A small servo for model cars is closed from below by this cover, which also keeps its circuit board from being pushed down. Datum: the servo's underside at z 0, and the case centre.

Requirements:
- Meet the case, 40 × 20 mm, at z 4. The case's opening there is 37.7 × 17.9, less a block round each screw that fills the corner beyond x ±15.7 and y ±5.8.
- Four screws at (±17.8, ±7.9), shank 1.8, head 3.4 across and 1.5 high; heads seat at z 1.8 and may not stand below z 0.
- Board 34.6 × 15.6, from x −17.7 to 16.9, underside at z 2.7, corners cut away beyond x ±15.4 and y ±5.5. Solder tips hang down to z 1.7.
- The motor stands upright on the board, from z 3.7, with its axis at (−10.4, 0). It is 14.6 across up to z 4.3, and 16 above. Nothing that enters the case may touch it.
- The board must not hold the seam open.
- Lead grommet through the +x wall, centred at z 4.5: neck 5.95 × 2.9, inner flange 7.6 × 4.6 × 1.2. The case holds its upper part.
- Keep out dust; survive a 1 m drop in an envelope.
- 100,000 a year.

A shallow tray with everything facing up or down suits a two-part mould without slides, and 100,000 a year pays for it. The material is PBT-GF30.

The floor is 1 mm thick, which leaves 0.7 mm under the lowest solder tips. Ledges in the four corners reach 0.8 mm under the board's edges. They stop at z 2.5, 0.2 mm short of the board, so they catch it in a drop yet never hold the seam open. A short rib on each long side does the same at mid-length.

Lips 0.6 mm high enter the case with 0.1 mm of play a side; they locate the cover and make a longer path for dust. Beside the motor, which would run 0.45 mm into the lip at the −x end, they are broken by gaps of 7 mm; what is left clears it by 0.3 mm or more. The outer corners are recessed by 1.3 mm, with round seats above, so the screw heads end 0.3 mm inside the underside. In the end wall, the lower part of the notch and a pocket behind it trap the grommet's neck and flange.

The model, in build123d:

```python
"""Bottom cover."""

import math
from build123d import *

LENGTH = 40.2
WIDTH = 20.4
CORNER_R = 1
WALL = 1.2
DRAFT = 0.55
LOW_SEAM = 4
BOTTOM_STEP = 0.1
INSIDE_R = 0.4
LIP_W, LIP_PLAY = 0.8, 0.1  # locating lips
LOW_LIP_H = 0.6
LIP_GAP = 7
SCREW_X, SCREW_Y = 17.8, 7.9
SCREW_SEAT_Z, SCREW_SEAT_D = 1.8, 3.6
SCREW_HOLE_D = 2
SCREW_BOSS_R, BLOCK_R = 2.1, 2
SCREWS = [(sx * SCREW_X, sy * SCREW_Y) for sx in (-1, 1) for sy in (-1, 1)]
STAGE_1 = (0.3, 10, 50, (20, 0.4, 0.92, 0.03, 0.015))  # gear stages, which place the motor: module, pinion's teeth, wheel's teeth, tooth form
STAGE_4 = (0.6, 10, 28, (25, 0.3, 0.9, 0.06, -0.03))


def centres(stage):
    return stage[0] * (stage[1] + stage[2]) / 2


OUTPUT_X = 10
MIDDLE_X = OUTPUT_X - centres(STAGE_4)
MOTOR_X = MIDDLE_X - centres(STAGE_1)
MOTOR_L = 17
MOTOR_Z = 20.7
BAY_L, BAY_W = 37.7, 17.9  # at the open end
RIB_T = 1
BOTTOM_DRAFT, BOTTOM_CHAMFER = 1, 0.4
NOTCH, NOTCH_H, NOTCH_TAPER = 4.65, 1.3, 15
BOTTOM_T, BOARD_RIB_Y = 1, 7.2
LEDGE_REACH, LEDGE_PLAY = 3.2, 0.2  # corner ledges that back up the board and the motor, without holding the seam open
BOARD_T = 1
BOARD_TOP = MOTOR_Z - MOTOR_L
BOARD_Z = BOARD_TOP - BOARD_T
LEAD_Z = BOARD_TOP + 0.8
NECK_W = 6
NECK_H = 2.6
FLANGE_W = 7.6
INNER_FLANGE_H = 4.6
INNER_FLANGE_T = 1.2
BASE = (Align.CENTER, Align.CENTER, Align.MIN)
HANG = (Align.CENTER, Align.CENTER, Align.MAX)


def level(z):
    return Plane.XY.offset(z)


def bay(length, width, reach, z0, z1, draft=DRAFT, rounded=False):
    """A room that opens at z0 and narrows toward z1, with a block left round each screw."""
    with BuildPart(mode=Mode.PRIVATE) as room:
        for z, inset in ((z0, 0), (z1, abs(z1 - z0) * math.tan(math.radians(draft)))):
            with BuildSketch(level(z)):
                Rectangle(length - 2 * inset, width - 2 * inset)
                with GridLocations(2 * (SCREW_X + reach), 2 * (SCREW_Y + reach), 2, 2):
                    RectangleRounded(4 * reach + 2 * inset, 4 * reach + 2 * inset, BLOCK_R + inset, mode=Mode.SUBTRACT)
        loft(ruled=True)
        if rounded:
            fillet(room.edges().filter_by_position(Axis.Z, z1 - 0.01, z1 + 0.01), INSIDE_R)
    return room.part


with BuildPart() as tray:
    with BuildSketch(level(LOW_SEAM)):
        RectangleRounded(LENGTH - 2 * BOTTOM_STEP, WIDTH - 2 * BOTTOM_STEP, CORNER_R)
    extrude(amount=-LOW_SEAM, taper=BOTTOM_DRAFT)
    chamfer(tray.edges().group_by(Axis.Z)[0], BOTTOM_CHAMFER)

    # Recessed corners for the screw heads
    with BuildSketch():
        with GridLocations(LENGTH, WIDTH, 2, 2):
            RectangleRounded(2 * NOTCH + 0.2, 2 * NOTCH + 0.2, 2.1)
    extrude(amount=NOTCH_H, taper=NOTCH_TAPER, mode=Mode.SUBTRACT)

    # All that follows is inside or underneath
    inner_l, inner_w = BAY_L - 2 * (LIP_PLAY + LIP_W), BAY_W - 2 * (LIP_PLAY + LIP_W)
    ledge_z = BOARD_Z - LEDGE_PLAY
    add(bay(inner_l, inner_w, LEDGE_REACH, ledge_z, BOTTOM_T, BOTTOM_DRAFT, rounded=True), mode=Mode.SUBTRACT)
    add(bay(inner_l, inner_w, SCREW_BOSS_R, LOW_SEAM, ledge_z, 0), mode=Mode.SUBTRACT)

    # Lips that enter the middle case, and a rib under each long edge of the board
    with BuildSketch(level(LOW_SEAM)):
        with GridLocations(0, inner_w + LIP_W, 1, 2):
            Rectangle(2 * (SCREW_X - SCREW_BOSS_R - 0.15), LIP_W)
        with Locations((-(inner_l + LIP_W) / 2, 0)):
            Rectangle(LIP_W, 2 * (SCREW_Y - SCREW_BOSS_R - 0.3))
        with Locations((MOTOR_X, 0)):
            Rectangle(LIP_GAP, WIDTH, mode=Mode.SUBTRACT)
            Rectangle(WIDTH, LIP_GAP, mode=Mode.SUBTRACT)
    extrude(amount=LOW_LIP_H, taper=4)
    with BuildSketch(level(BOTTOM_T)):
        with GridLocations(0, BOARD_RIB_Y + BAY_W / 2, 1, 2):
            Rectangle(RIB_T, BAY_W / 2 - BOARD_RIB_Y)
    extrude(amount=ledge_z - BOTTOM_T, taper=BOTTOM_DRAFT)

    # Room for the grommet's inner flange, and the lower part of its notch
    with Locations((BAY_L / 2, 0, LEAD_Z - INNER_FLANGE_H / 2 - 0.1)):
        Box(2 * INNER_FLANGE_T, FLANGE_W + 0.2, INNER_FLANGE_H, align=(Align.MAX, Align.CENTER, Align.MIN), mode=Mode.SUBTRACT)
    with Locations((LENGTH / 2, 0, LEAD_Z)):
        Box(4 * WALL, NECK_W + 0.05, NECK_H, mode=Mode.SUBTRACT)

    # Screw holes with their seats
    with Locations(*[(x, y, SCREW_SEAT_Z) for x, y in SCREWS]):
        Cone(SCREW_HOLE_D / 2, SCREW_HOLE_D / 2 + 0.04, LOW_SEAM - SCREW_SEAT_Z, align=BASE, mode=Mode.SUBTRACT)
        Cylinder(SCREW_SEAT_D / 2, SCREW_SEAT_Z - NOTCH_H, align=HANG, mode=Mode.SUBTRACT)

result = tray.part
```
